Last in a robot vacuum's wheel gearing comes the part that takes the drive from a pinion and turns the road wheel. Please design it.

Depths run outboard from the gear case's inner face, along the axle.

- Pinion: nylon, module 0.7, 12 teeth, shifted +0.35, 21 mm away, depth 2.1 to 7.5; the ratio is 4 to 1.
- Bearings: 8 x 16 x 5 at depth -4.2 to 0.8; 4 x 9 x 4 at 9 to 13.
- Wheel hub: hexagon socket 6.55 across flats, depth -4.2 to -12, held by a 2.9 mm screw from the inboard end, whose tip reaches -4.5.
- Room: case floor at 1.8, wall at radius 17.8. From 7.5 outward a neighbouring gear comes within 6.8 mm of the axis.

Torque is 0.15 N m, at peak 0.5, at 85 rpm. The whole robot, 27 N, may rest on one wheel, centred at depth -9.8. Light grease. 200,000 a year.

Gear and axle are one moulding, which saves a joint that would have to carry 0.5 N m. Acetal runs well against the nylon pinion and holds its size.

Four to one asks for 48 teeth, shifted by -0.35 to suit the pinion: 34.5 mm across the tips. The teeth run from depth 2.3 to 7, which leaves 0.5 mm to the case floor and to the next gear. The peak puts 0.5 / 0.0168 = 30 N on a tooth, about 25 MPa at its root.

One side is hollowed to a 2.3 mm web, so that the wheel cools evenly. Journals of 8.05 and 4.05 mm press lightly into the bearings, against shoulders that touch only the inner rings.

The hexagon is 6.5 mm across flats and tapers slightly for the mould; the peak torque twists it with about 10 MPa. The screw's pilot hole goes on past the screw to 17 mm, to core the thick axle.

CAD program (FreeCAD, mm):

```python
"""Axle gear. The last wheel, with the axle: a hexagon for the hub and journals for a 688 and a 684 bearing."""

import FreeCAD as App
import Part
from FreeCAD import Vector
from math import acos, cos, degrees, pi, radians, sin, tan

DRAFT = 0.6
LARGE = 2.9
PRESS = 0.05
WHEEL_STAGES = [(0.5, 12, 46), (0.6, 12, 46), (0.7, 12, 48)]  # module, pinion, wheel: 58.8 to 1
SHIFT, BACKLASH = 0.35, 0.15


def polar(r, angle, z=0):
    return Vector(r * cos(radians(angle)), r * sin(radians(angle)), z)


def hexagon(across_flats, z):
    r = across_flats / 2 / cos(radians(30))
    return Part.makePolygon([polar(r, 60 * k, z) for k in range(7)])


def turned(points):
    """An (r, z) section revolved about an upright axis."""
    outline = [Vector(r, 0, z) for r, z in points + points[:1]]
    return Part.Face(Part.makePolygon(outline)).revolve(Vector(0, 0, 0), Vector(0, 0, 1), 360)


def pilot(d):
    return round(0.8 * d, 1)


def cored(d, z0, z1):
    """Pilot hole for a self-tapping screw of this size, on a tapered pin that enters at z0."""
    r = pilot(d) / 2
    return Part.makeCone(r, r - (z1 - z0) * tan(radians(0.55)), z1 - z0, Vector(0, 0, z0))


def gear(module, teeth, shift, z0, z1):
    """Involute spur teeth, 20 degrees, with a tooth on +x."""
    pitch = module * teeth / 2
    base, tip, root = pitch * cos(radians(20)), pitch + module * (1 + shift), pitch - module * (1.25 - shift)
    middle = (base + tip) / 2

    def involute(r):
        a = acos(min(base / r, 1))
        return tan(a) - a

    def half(r):
        return degrees((pi / 2 + 2 * shift * tan(radians(20)) - BACKLASH / 2) / teeth + involute(pitch) - involute(r))

    def flank(k, way):
        return [polar(r, k * 360 / teeth + way * half(r), z0) for r in (root, base, middle, tip)]

    edges = []
    for k in range(teeth):
        a, b, c, d = flank(k, -1)
        e, f, g, h = flank(k, 1)
        following = flank((k + 1) % teeth, -1)[0]
        edges += [
            Part.LineSegment(a, b).toShape(),
            Part.Arc(b, c, d).toShape(),
            Part.LineSegment(d, h).toShape(),
            Part.Arc(h, g, f).toShape(),
            Part.LineSegment(f, e).toShape(),
            Part.LineSegment(e, following).toShape(),
        ]
    return Part.Face(Part.Wire(edges)).extrude(Vector(0, 0, z1 - z0))


def tip_radius(stage):
    return stage[0] * (stage[2] / 2 + 1 - SHIFT)


def wheel(stage, z0, z1):
    return gear(stage[0], stage[2], -SHIFT, z0, z1)


def webbed(piece, stage, z0, z1, hub_d):
    """Cores a gear wheel from its face at z0, down to a web."""
    r = tip_radius(stage) - (7.5 * stage[0] + 1.2) / 2
    ring = Part.makeCylinder(r, z1 - z0, Vector(0, 0, z0))
    ring = ring.cut(Part.makeCylinder(hub_d / 2, z1 - z0, Vector(0, 0, z0)))
    return piece.cut(ring)


body = wheel(WHEEL_STAGES[2], 2.3, 7)
body = webbed(body, WHEEL_STAGES[2], 2.3, 4.7, 9)
axle = turned([(0, -4.2), (3.7, -4.2), (4 + PRESS / 2, -3.9), (4 + PRESS / 2, 0.8), (5, 0.8), (5.1, 7), (2.7, 7), (2.7, 9), (2 + PRESS / 2, 9), (2 + PRESS / 2, 12.5), (1.7, 12.8), (0, 12.8)])

# The hexagon narrows towards its free end by the draft
narrow = 6.5 - 2 * (11.8 - 4.2) * tan(radians(DRAFT))
drive = Part.makeLoft([hexagon(narrow, -11.8), hexagon(6.5, -4.2)], True, True)
drive = drive.makeChamfer(0.5, [e for e in drive.Edges if e.CenterOfMass.z < -11.79])

body = body.fuse(axle).fuse(drive).removeSplitter()
result = body.cut(cored(LARGE, -11.8, 5.2))
Part.show(result)
```
